Inside a robot arm's turret, the left half of the upper arm needs a fixed pivot at the shoulder. This wall provides it, standing between two cross plates. Datum: the shoulder axis, x to the rear, z up.

- Pivot: an M3 screw that turns in this wall, with about 5 N on it in any direction.
- Cross plates: facing each other at x = -8.5 and 43.5, 3 mm thick, tops at z = -12.5. Each has a slot 6.25 mm high and 3.25 mm wide, centred at z = -18.6.
- Turret floor: top face at z = -21.9.
- On the floor lies a servo horn centred at x = 13.5, reaching 16.5 mm each way. Its screw heads rise to z = -18.4. The middle screw must be reachable with a ball-ended key.
- A web in the arm sweeps past from 9 mm outside the shoulder axis, from level ahead to 45 degrees above the rear.
- 2,000 a year.

The pivot sits well above its supports and carries only about 5 N, so a plate standing on edge is stiff enough. I cut it from 3 mm acrylic to suit the slots. Sheet sold as 3 mm can be thicker than their 3.25 mm, so it must be gauged before it is cut: 2.8 to 3.1 mm will do.

It fills the 52 mm between the cross plates. One tab at each end, 6 mm high, locates it, and it needs no screws because the cross plates trap it. Its foot stays 0.3 mm above the floor, so the tabs alone set the height.

An arch 36 mm wide and 4 mm high spans the horn, 0.8 mm above the level of its highest screw head. Above the middle screw a narrower notch, 7 mm wide and 11.5 mm high, lets the key in at an angle, so the arm can come off whole.

The plate rises to a boss of 6.5 mm radius round a 3.2 mm hole. That leaves 4.9 mm of acrylic round the pivot and stays 2.5 mm inside the sweeping web. Behind the boss the edge falls away in a hollow curve.

CAD program (FreeCAD, mm):

```python
"""Inner wall. Carries the left shoulder pivot and arches over the base horn. x runs to the rear and y up; the shoulder axis, the brief's datum, lies at (-17.5, 30)."""

from math import cos, radians, sin, sqrt
import FreeCAD as App
import Part
from FreeCAD import Vector

CHASSIS_Z = 49.5
POST_L = 30
SHEET = 3
DECK_Z = CHASSIS_Z + POST_L
FREE_M3 = 3.2
GAP = 0.3  # between the wall's foot and the turret floor
TAB_LEAD = 0.8
CORNER = 3
HORN_Z = 15.1
BASE_X = -47
BASE_Z = DECK_Z + 2 * SHEET
TURRET_X, TURRET_Z = -43, 92.5  # this program's origin, in the robot's coordinates
CROSS_X = 27.5
CROSS_H = 17.5
WALL_TAB, WALL_BOSS, WALL_ARCH = 6, 6.5, (36, 4)
KEY_NOTCH = (7, 11.5)  # a ball-ended key reaches the base's spline screw, so the arm lifts off whole
FLOOR_Z = BASE_Z + HORN_Z - SHEET
WALL_Z = FLOOR_Z + SHEET + GAP
SHOULDER = (-60.5, 122.5)


def polar(radius, angle, start=Vector(0, 0, 0)):
    return start + Vector(radius * cos(radians(angle)), radius * sin(radians(angle)), 0)


SIDE_SHOULDER = Vector(SHOULDER[0] - TURRET_X, SHOULDER[1] - TURRET_Z, 0)


def rounded_plate(width, height, radius, x, y):
    """Sheet centred on (x, y), with its four upright edges rounded."""
    plate = Part.makeBox(width, height, SHEET, Vector(x - width / 2, y - height / 2, 0))
    upright = [e for e in plate.Edges if e.BoundBox.ZLength > SHEET / 2]
    return plate.makeFillet(radius, upright)


foot, end = WALL_Z - TURRET_Z, CROSS_X - SHEET / 2
front, rear = polar(WALL_BOSS, 170, SIDE_SHOULDER), polar(WALL_BOSS, 30, SIDE_SHOULDER)
corner = Vector(end, CROSS_H, 0)

# the rear edge sweeps down from the boss in a hollow arc
sweep_r = 45
chord = corner - rear
sagitta = sweep_r - sqrt(sweep_r**2 - (chord.Length / 2) ** 2)
sweep_mid = (rear + corner) * 0.5 + Vector(chord.y, -chord.x, 0) * (sagitta / chord.Length)

outline = Part.makePolygon(
    [corner, Vector(end, foot, 0), Vector(-end, foot, 0), Vector(-end, CROSS_H, 0), front]
).Edges
outline.append(Part.Arc(front, polar(WALL_BOSS, 90, SIDE_SHOULDER), rear).toShape())
outline.append(Part.Arc(rear, sweep_mid, corner).toShape())
wall = Part.Face(Part.Wire(outline)).extrude(Vector(0, 0, SHEET))

wall = wall.fuse(rounded_plate(2 * (end + SHEET), WALL_TAB, TAB_LEAD, 0, foot + WALL_TAB / 2))
for width, height in (WALL_ARCH, KEY_NOTCH):
    wall = wall.cut(rounded_plate(width, 2 * height, CORNER, BASE_X - TURRET_X, foot))
wall = wall.cut(Part.makeCylinder(FREE_M3 / 2, SHEET, SIDE_SHOULDER))

result = wall.removeSplitter()
Part.show(result)
```
